- 20,000 a year, for a hand-fed roller stand beside a metal saw.
- Job: the rolling surface that carries bar, tube and sections up to 300 mm wide.
- Datum: the middle of the roller's length, on its axis.
- Neighbours: a bearing cup pressed into each end. Its land is 56.66 mm in diameter and reaches about 10 mm in. Its flange, 59.6 mm across and 2 mm thick, must bear squarely on the tube's end and stay below the rolling surface.
- The outer faces of the two flanges lie at ±180 mm.
- Load: 883 N, at worst in the middle, while turning; up to 2.9 kN if bent stock rests on few rollers.
- Environment: coolant, oil and steel chips.

The cups need two true, coaxial seats, and the stock needs a plain cylinder. A standard 60 × 2 mm S235 tube gives the cylinder. Only its ends are machined.

- The tube is sawn and faced to 356 mm, which with two 2 mm flanges makes 360 mm.
- The 60 mm outside stands 0.2 mm proud of the cup's flange all round, so stock never rides on the flange.
- Each end is counterbored to 56.6 mm, 12 mm deep. That gives the cup 0.06 mm of interference before plating, without relying on the bore of the stock tube, and leaves 1.7 mm of wall. A 0.4 mm chamfer leads the cup in.
- With 883 N in the middle of about 320 mm, bending is 71 N m, or 14 N/mm². At 2.9 kN it is about 45 N/mm².

The tube is zinc plated and yellow passivated while open, so the bath drains out.

CAD program (OpenSCAD, mm):

```openscad
// Roller tube. Along z, about its middle.

$fn = 96;

ROLLER_D = 60;
ROLLER_L = 360;  // the length is over the cups' flanges
ROLLER_WALL = 2;
TUBE_SEAT = 56.6;  // H8 counterbore for the cup
TUBE_SEAT_L = 12;
TUBE_LEAD = 0.4;
CUP_FLANGE = 2;
TUBE_L = ROLLER_L - 2 * CUP_FLANGE;

eps = 0.01;

module make_tube(d, wall, length) {
    linear_extrude(height = length, center = true)
        difference() {
            circle(d = d);
            circle(d = d - 2 * wall);
        }
}

// The cup's counterbore with its lead-in chamfer, open at z = 0
module seat() {
    r = TUBE_SEAT / 2;
    rotate_extrude()
        polygon([
            [0, -TUBE_SEAT_L],
            [r, -TUBE_SEAT_L],
            [r, -TUBE_LEAD],
            [r + TUBE_LEAD + eps, eps],
            [0, eps]
        ]);
}

difference() {
    make_tube(ROLLER_D, ROLLER_WALL, TUBE_L);
    for (end = [0, 1])
        mirror([0, 0, end])
            translate([0, 0, TUBE_L / 2])
                seat();
}
```
